- Base of an upright screw slide that lifts a furnace's closure cup.
- Datum: screw axis, at the foot bearing block's underside. Mounting plane 30 behind the axis.
- Two size 15 rails, 690 long, 110 apart, start at height 13; M4 holes every 60, the first 15 from the end. Their seats lie 7 behind the axis.
- Bearing blocks, 150 wide, seat 22 behind the axis at heights 0 to 12 and 708 to 730: M5 threads at x ±34 and ±60, 4 mm dowels at ±47. The screw hangs from the upper one.
- M6 fixings to uprights: x ±21, heights 96, 201, 306, 411.
- Limit switches sit 75 right of the axis, 25.5 behind it, at heights 89 and 626; M3 holes 20 apart.
- Worst load: 390 N downward, 154 ahead of the axis, carriage at height 600.
- 40 a year.

The screw hands the load to the upper block, so its lever runs to the middle of the bed's section, 22 behind the axis. With the carriage up, it tips the bed forward with 390 × 176 = 69 N m, 189 mm above the highest fixing. Without counting the steel rails, a flat 8 mm plate would let the load point dip about 5.5 mm. Ribs 15 mm high, under both rails and along both edges, cut that to about 0.4 mm.

The bed is milled from 6061-T6 flat bar, 150 × 730. Its floor is 8 mm, the distance between mounting plane and block seats. Rail seats and block seats are finished in one set-up, since any error between them would bind the screw. A shoulder 1.5 mm high aligns the left rail; the right one follows the carriage.

M4 threads 9 mm deep hold the rails. The blocks are screwed from behind through countersunk holes, flush with the mounting plane. The M6 heads sit in 3.5 mm counterbores. All eight lie on the uprights' fixing lines; a hole only 5 mm beside these, at x ±26, would hold nothing and be machined in vain.

The part in CadQuery (millimetres):

```python
"""Loader bed. The heights in the constants count from the floor, 112 below the brief's datum; the solid itself starts at the datum."""

import cadquery as cq

SIDES = (-1, 1)
PITCH = {3: 0.5, 4: 0.7, 5: 0.8, 6: 1, 8: 1.25}
CLEAR = {3: 3.4, 4: 4.5, 5: 5.5, 6: 6.6, 8: 9}
COUNTERBORE = {4: 8, 5: 10, 6: 11, 8: 14}
DOWEL_GRIP = 0.01
SPINE_X = 21
BED_W, BED_FLOOR, BED_BACK, RAIL_SEAT, RAIL_X = 150, 22, 30, 7, 55
RAIL = 15
RAIL_PITCH = 60
RAIL_END = 15
RAIL_RIB, EDGE_RIB = 16, 6
DATUM_H, DATUM_W = 1.5, 3  # the shoulder that aligns the left rail
DOWEL, DOWEL_X = (4, 16), 47
FOOT_BLOCK_T = 12
HEAD_BLOCK_T = 22
END_SCREW_X = (-60, -34, 34, 60)
SENSOR_Y = 25.5
SENSOR_PITCH = 20
VANE_H, OVERRUN = 26, 4  # height of the carriage's plate that trips the limit switches; how far above its stop the lower one trips
LOADER_TRAVEL = 515
LOADER_Z = 712
LOADER_SENSORS = (LOADER_Z - LOADER_TRAVEL + OVERRUN, LOADER_Z + VANE_H)  # the upper one trips once the cup is pressed on its seal
LOADER_FOOT_Z, LOADER_HEAD_Z, LOADER_RAIL_Z, LOADER_RAIL_L = 112, 820, 125, 690
LOADER_TOP_Z = LOADER_HEAD_Z + HEAD_BLOCK_T
LOADER_BED_SCREWS, BED_SPOT = (208, 313, 418, 523), 3.5


def across(size, middle=0):
    return middle - size / 2, middle + size / 2


def block(xs, ys, zs):
    """A box between limits."""
    low, high = zip(*[sorted(limits) for limits in (xs, ys, zs)])
    return cq.Workplane("XY", origin=low).box(*[b - a for a, b in zip(low, high)], centered=False)


def tapped(body, plane, m, depth, mouths):
    """Blind threads, with the tap drill three pitches deeper."""
    return (
        body.copyWorkplane(plane)
        .pushPoints(mouths)
        .hole(m, depth)
        .pushPoints(mouths)
        .hole(round(m - PITCH[m], 1), depth + 3 * PITCH[m])
    )


def rail_holes(length):
    return range(RAIL_END, length, RAIL_PITCH)


def slide_bed(span, foot, head, rail_z, rail_l, sensors):
    """The bed without its fixing holes: floor, rail seats, datum shoulder, edge ribs, and the holes for rails, end blocks and limit switches. z = 0 is the bed's lower end."""
    base = span[0]
    ways, ends = (foot + FOOT_BLOCK_T - base, head - base), (foot + FOOT_BLOCK_T / 2 - base, head + HEAD_BLOCK_T / 2 - base)
    bed = block(across(BED_W), (BED_FLOOR, BED_BACK), (0, span[1] - base))
    for s in SIDES:
        bed = bed.union(block(across(RAIL_RIB, s * RAIL_X), (RAIL_SEAT, BED_FLOOR), ways))
        bed = bed.union(block((s * (BED_W / 2 - EDGE_RIB), s * BED_W / 2), (RAIL_SEAT, BED_FLOOR), ways))
    bed = bed.union(block((RAIL / 2 - RAIL_X, RAIL / 2 - RAIL_X + DATUM_W), (RAIL_SEAT - DATUM_H, BED_FLOOR), ways))

    seats = cq.Workplane("XZ", origin=(0, RAIL_SEAT, 0))
    bed = tapped(bed, seats, 4, 9, [(s * RAIL_X, rail_z + z - base) for s in SIDES for z in rail_holes(rail_l)])
    bed = (
        bed.copyWorkplane(cq.Workplane("ZX", origin=(0, BED_BACK, 0)))
        .pushPoints([(z, x) for x in END_SCREW_X for z in ends])
        .cskHole(CLEAR[5], 2 * 1.12 * 5, 90)
        .pushPoints([(z, s * DOWEL_X) for s in SIDES for z in ends])
        .hole(DOWEL[0] - DOWEL_GRIP)
    )
    edge = cq.Workplane("YZ", origin=(BED_W / 2, 0, 0))
    return tapped(bed, edge, 3, 8, [(SENSOR_Y, z - base) for middle in sensors for z in across(SENSOR_PITCH, middle)])


fixings = [(s * SPINE_X, z - LOADER_FOOT_Z) for s in SIDES for z in LOADER_BED_SCREWS]

result = (
    slide_bed((LOADER_FOOT_Z, LOADER_TOP_Z), LOADER_FOOT_Z, LOADER_HEAD_Z, LOADER_RAIL_Z, LOADER_RAIL_L, LOADER_SENSORS)
    .copyWorkplane(cq.Workplane("XZ", origin=(0, BED_FLOOR, 0)))
    .pushPoints(fixings)
    .cboreHole(CLEAR[6], COUNTERBORE[6], BED_SPOT)
)
```
